Cover wanted for the satellite receiver on top of a fishing drone, 2,500 a year. It keeps out rain, spray and a dunking in the sea, and must let satellite signals through from above.

Datum is the flat rim of the housing below, on its axis. That rim is 70 mm across outside. A centring lip stands 2.5 mm above it, 65.8 mm across outside. The receiver is a disc 61 mm across that ends 0.2 mm above the rim; in its middle a square aerial, 25 x 25 mm, reaches 4.2 mm above the rim. Nothing may press on that aerial. The cover is closed once and never opened again. It carries no load but the odd knock and a metre of water, and it sits in full sun.

Metal would blind the aerial, so the lid is plastic: ASA, injection moulded, which keeps its colour in the sun.

The lid is a shallow cap 70 mm across and 7 mm high with 2 mm walls. Its ceiling is therefore 5 mm above the rim and clears the aerial by 0.8 mm. Water a metre deep presses on it with only 0.01 MPa.

The skirt is 66 mm inside and slips over the 65.8 mm lip with 0.1 mm of play all round. That centres the lid and leaves a thin, even film for the adhesive, which also makes the seal. Since it is never opened, screws and a ring would only add cost.

The top edge is rounded by 3.5 mm outside and 1.5 mm inside, so line does not catch and a knock finds no sharp corner. The skirt leans slightly to leave the tool, and the gate sits at its edge.

The model, in CadQuery:

```python
"""Puck lid."""

import cadquery as cq

PUCK_D = 70
PUCK_H = 7
PUCK_WALL = 2


def half_section(points, radii=None):
    """Half section of a round piece through (r, z) points; radii rounds the corners that it numbers."""
    sketch = cq.Sketch().polygon([*points, points[0]])
    for corner, radius in (radii or {}).items():
        nearest = cq.selectors.NearestToPointSelector((*points[corner], 0))
        sketch = sketch.reset().vertices(nearest).fillet(radius).reset()
    return sketch


r = PUCK_D / 2
section = half_section(
    [
        (0, PUCK_H),
        (r - 0.2, PUCK_H),
        (r, 0),
        (r - PUCK_WALL, 0),
        (r - PUCK_WALL - 0.1, PUCK_H - PUCK_WALL),
        (0, PUCK_H - PUCK_WALL),
    ],
    {1: 3.5, 4: 1.5},
)
lid = cq.Workplane("XZ").placeSketch(section).revolve(360, (0, 0, 0), (0, 1, 0))

result = lid
```
